- Core of a soft eight-armed swimmer. On each side of x = 0, one air feed serves four arms' left ports and another their right. 5 a year.
- Datum: base centre, z toward the head.
- Arms: 15 mm round ends centred at radius 23, z 8.3, every 45° from 22.5°, leaning 25° toward the base. Behind each, a 1 mm cap with two nipples, necks 1.7 mm, beads 0.3 mm: 3 mm across at 2.5 left (facing out) and 2.3 up; 3.8 mm opposite.
- Bottom closure: 35 × 1.2 mm disc; half-round plugs, radius 16.35, up to z 6; two 2.8 mm pipes at (3, 3) and (-3, -3), up to z 12.
- Top closure: on z 19; plugs, radius 19.35, to z 14.
- Both closures have six 4.3 mm pockets, 3.15 deep, at radius 11, at 0° and ±45° from ±x.
- Head: seats on z 19, 52 mm across.
- 1 bar, under water, nothing rigid.

The body must seal 1 bar and still be soft, so it is silicone of 40 Shore A, injected by syringe. Two chambers lie below a 2 mm floor and two above it, split by a 2 mm wall. With the closures in, each is 3 mm high. Posts of 4 mm run 3 mm into the closures' pockets, which loads their bonds in shear and keeps the flat chambers from ballooning.

Sixteen 1.4 mm channels run along x or y only, so four slides with four pins each can draw them. The sockets are 15.6 mm wide and 3 mm deep. Four ribs grip the arm by 0.2 mm, four rests leave a 0.5 mm bed under its cap, and four grooves lead a needle there. The nipples' throats are 0.5 mm tight, which seals the ports before any silicone goes in. Risers of 6 mm carry the two pipes through the lower chambers.

The part in CadQuery (millimetres):

```python
"""Body."""

import math
import cadquery as cq

BOND = 0.15  # room a side for wet silicone or epoxy round every plug and in every seat
LEAD = 0.3  # lead-in on plugs, seats and sockets
BODY_D = 55
BASE_D, BASE_EDGE, CONE_CROWN = 40, 0.6, 0.3
RIM_Z, RIM_ROUND = 16.5, 1.5  # widest ring of the skirt, and how far below it the cone ends
SEAM_D, SEAM_Z = 52, 19  # where the head sits on the body
DIVIDER = 2
CHAMBER_H = 3
UPPER_R, UPPER_FLOOR = 19.5, 11  # heights
LOWER_R, LOWER_ROOF = 16.5, 9  # heights
CHAMBER_CORNER = 1.5
PLUG_TOP = LOWER_ROOF - CHAMBER_H  # of the bottom closure
POST_D, POST_R, POST_STEP = 4, 11, 45  # posts keep the flat chambers from ballooning
POST_LAP = 3  # each is bonded this deep into its closure, so that the bond is in shear
CLOSURE_D, CLOSURE_T = 35, 1.2
FEED_AT, RISER_D = 3, 6  # the four inlets stand on a square; two rise through the lower chambers
FEEDS = [(FEED_AT, -FEED_AT), (FEED_AT, FEED_AT), (-FEED_AT, FEED_AT), (-FEED_AT, -FEED_AT)]  # ways 1 to 4
UPPER_FEEDS = FEEDS[1::2]
PIPE_D = 2.8
PORT_D, PORT_SIDE, PORT_RISE = 1.4, 2.5, 2.3
PORTS = [(PORT_SIDE, PORT_RISE), (-PORT_SIDE, -PORT_RISE)]  # an arm's left chamber goes to the upper level, its right chamber to the lower
ARMS = 8
ARM_STEP = 360 / ARMS
ROOT_R, ROOT_Z, DROOP = 23, 8.3, 25  # middle of an arm's root, and its lean behind the radial plane
ROOT_SUNK = 1.5  # the socket's wall laps the skins this far, all round
ROOT_D = 15
ROOT_CAP_T = 1
NIPPLE_DS, NIPPLE_NECK = (3, 3.8), 1.7  # left and right differ, so that an arm seats only with its stiff side away from the head
NIPPLE_GRIP = 0.5  # each neck is this much larger than its seat, more than both can stray, and seals its port dry before any silicone goes in
BEAD_H, BEAD_L, BEAD_ROOM = 0.3, 1.2, 0.05  # a bead with a tapered nose snaps in behind each seat; the two hold the arm with about 6 N
NIPPLE_L = NIPPLE_NECK + BEAD_L
BED_T, SOCKET_GAP = 0.5, 0.3  # silicone under the root cap and round the root, injected when the arm is seated; that lifts it with under 1 N
SOCKET_D, SOCKET_FLOOR = ROOT_D + 2 * SOCKET_GAP, -ROOT_CAP_T - BED_T
RIBS, RIB_D, RIB_GRIP = 4, 1.2, 0.2  # ribs in the socket's wall centre the root and keep it from cocking
REST_D, REST_AT = 3, 7  # the cap stops on a rest at the foot of each rib
NEEDLE_D = 1  # a groove between each two ribs leads the needle to the bed
COLLAR_WALL, COLLAR_FLARE, COLLAR_L = 0.9, 30, 3  # the body blends onto each root: wall at the mouth, degrees, length


def corner_of(radius, flat, corner):
    """Centre of a half-round's upper corner, and the point where that corner meets the round."""
    centre = cq.Vector(flat + corner, math.sqrt((radius - corner) ** 2 - (flat + corner) ** 2))
    return centre, centre * (radius / (radius - corner))


def half_round(radius, flat, corner, side=1):
    """A D with round corners; its flat stands off the middle by flat, on the side given."""
    centre, meet = corner_of(radius, flat, corner)
    crest = centre + (cq.Vector(-1, 0) + meet.normalized()).normalized() * corner
    return (
        cq.Workplane("XY")
        .moveTo(side * meet.x, -meet.y)
        .threePointArc((side * radius, 0), (side * meet.x, meet.y))
        .threePointArc((side * crest.x, crest.y), (side * flat, centre.y))
        .lineTo(side * flat, -centre.y)
        .threePointArc((side * crest.x, -crest.y), (side * meet.x, -meet.y))
        .close()
    )


def socket_room():
    """One socket from its floor to its mouth, with its lead-in and needle grooves, less its ribs and rests."""
    depth = ROOT_SUNK - SOCKET_FLOOR
    floor = cq.Workplane("XY", origin=(0, 0, SOCKET_FLOOR))
    grooves = floor.polarArray(SOCKET_D / 2, 180 / RIBS, 360, RIBS).circle(NEEDLE_D / 2).extrude(depth)
    ribs = floor.polarArray(ROOT_D / 2 - RIB_GRIP + RIB_D / 2, 0, 360, RIBS).circle(RIB_D / 2).extrude(depth)
    rests = floor.polarArray(REST_AT, 0, 360, RIBS).circle(REST_D / 2).extrude(BED_T)
    lead_l = SOCKET_GAP + 2 * RIB_GRIP + LEAD
    lead_in = cq.Solid.makeCone(ROOT_D / 2 - 2 * RIB_GRIP, SOCKET_D / 2 + LEAD, lead_l, cq.Vector(0, 0, ROOT_SUNK - lead_l))
    return floor.circle(SOCKET_D / 2).extrude(depth).union(grooves).cut(ribs).cut(rests).union(lead_in)


SOCKETS = [
    cq.Location((0, 0, 0), (0, 0, 1), ARM_STEP * (k + 0.5))
    * cq.Location((ROOT_R, 0, ROOT_Z), (0, 1, 0), 90 + DROOP)
    * cq.Location((0, 0, 0), (0, 0, 1), 90)
    for k in range(ARMS)
]


def nipple_seat(d):
    """A tight throat with a lead-in, and room for the bead behind it."""
    throat = (d - NIPPLE_GRIP) / 2
    neck_end = -ROOT_CAP_T - NIPPLE_NECK
    return (
        cq.Workplane("XZ")
        .polyline([
            (0, neck_end - BEAD_L),
            (d / 2 - BEAD_H + BEAD_ROOM, neck_end - BEAD_L),
            (d / 2 + BEAD_H + BEAD_ROOM, neck_end),
            (throat, neck_end),
            (throat, SOCKET_FLOOR - LEAD),
            (throat + LEAD, SOCKET_FLOOR),
            (throat + LEAD, -ROOT_CAP_T),
            (0, -ROOT_CAP_T),
        ])
        .close()
        .revolve(360, (0, 0, 0), (0, 1, 0))
    )


def channels():
    """Start and length of the sixteen channels. They run along x or y, so that four slides can draw them"""
    found = []
    for socket in SOCKETS:
        middle = cq.Vector(socket.toTuple()[0])
        out = max((cq.Vector(1, 0), cq.Vector(0, 1), cq.Vector(-1, 0), cq.Vector(0, -1)), key=middle.dot)
        for (x, y), chamber_r in zip(PORTS, (UPPER_R, LOWER_R)):
            port_end = socket * cq.Location((x, y, -ROOT_CAP_T - NIPPLE_L))
            start = cq.Vector(port_end.toTuple()[0]) + out * (PORT_D / 2)
            aside = abs(out.cross(start).z) + PORT_D / 2
            length = start.dot(out) - math.sqrt(chamber_r**2 - aside**2) + LEAD
            found.append((cq.Plane(start, cq.Vector(0, 0, 1), out * -1), length))
    return found


def chamber_pair(radius, z, height):
    """The two half-round chambers of one level."""
    right, left = (half_round(radius, DIVIDER / 2, CHAMBER_CORNER, side).extrude(height) for side in (1, -1))
    return right.union(left).translate((0, 0, z))


def post_places():
    return [(side * POST_R * math.cos(math.radians(a)), POST_R * math.sin(math.radians(a))) for side in (1, -1) for a in (-POST_STEP, 0, POST_STEP)]


def body_blank():
    """The body's outside: a slightly crowned cone square to the sockets, under the skirt's round rim, and a collar round each socket."""
    cone_top = RIM_Z - RIM_ROUND
    droop = math.radians(DROOP)
    lean = droop - 2 * math.atan(2 * CONE_CROWN * math.cos(droop) / cone_top)  # of the crowned cone at its top
    outline = (
        cq.Workplane("XZ")
        .moveTo(BASE_D / 2, 0)
        .sagittaArc((BASE_D / 2 + cone_top * math.tan(droop), cone_top), -CONE_CROWN)
        .spline(
            [(BODY_D / 2, RIM_Z), (SEAM_D / 2, SEAM_Z)],
            tangents=[(math.sin(lean), math.cos(lean)), (0, 1), (-0.7, 1)],
            includeCurrent=True,
        )
        .lineTo(0, SEAM_Z)
        .lineTo(0, 0)
        .close()
    )
    base_corner = outline.vertices(cq.selectors.NearestToPointSelector((BASE_D / 2, 0, 0))).vals()
    profile = outline.val().fillet2D(BASE_EDGE, base_corner)
    skirt = cq.Workplane("XZ").add(profile).toPending().revolve(360, (0, 0, 0), (0, 1, 0))

    mouth = SOCKET_D / 2 + COLLAR_WALL
    collar = cq.Solid.makeCone(
        mouth + COLLAR_L * math.tan(math.radians(COLLAR_FLARE)), mouth, COLLAR_L, cq.Vector(0, 0, ROOT_SUNK - COLLAR_L)
    )
    blank = skirt.val().fuse(*(collar.moved(socket) for socket in SOCKETS)).clean()
    below = cq.Workplane("XY").rect(2 * BODY_D, 2 * BODY_D).extrude(-BODY_D)
    return cq.Workplane(obj=blank).cut(below)


room = socket_room()
for (x, y), d in zip(PORTS, NIPPLE_DS):
    room = room.union(nipple_seat(d).translate((x, y, 0)))

body = (
    body_blank()
    .cut(cq.Workplane("XY").circle(CLOSURE_D / 2 + BOND).extrude(CLOSURE_T))
    .cut(chamber_pair(LOWER_R, 0, LOWER_ROOF))
    .cut(chamber_pair(UPPER_R, UPPER_FLOOR, SEAM_Z - UPPER_FLOOR))
)

for foot, up, end in ((UPPER_FLOOR, 1, ">Z"), (LOWER_ROOF, -1, "<Z")):
    posts = (
        cq.Workplane("XY", origin=(0, 0, foot))
        .pushPoints(post_places())
        .circle(POST_D / 2)
        .extrude(up * (CHAMBER_H + POST_LAP))
        .faces(end)
        .edges()
        .chamfer(LEAD)
    )
    body = body.union(posts)

risers = cq.Workplane("XY", origin=(0, 0, PLUG_TOP)).pushPoints(UPPER_FEEDS)
body = body.union(risers.circle(RISER_D / 2).extrude(CHAMBER_H))
for x, y in UPPER_FEEDS:
    pipe = cq.Workplane("XY", origin=(x, y, PLUG_TOP)).circle(PIPE_D / 2 + BOND).extrude(UPPER_FLOOR - PLUG_TOP)
    lead_in = cq.Solid.makeCone(PIPE_D / 2 + BOND + LEAD, PIPE_D / 2 + BOND, LEAD, cq.Vector(x, y, PLUG_TOP))
    body = body.cut(pipe).cut(lead_in)

for socket in SOCKETS:
    body = body.cut(cq.Workplane(obj=room.val().moved(socket)))

for start, length in channels():
    body = body.cut(cq.Workplane(start).circle(PORT_D / 2).extrude(length))

result = body
```
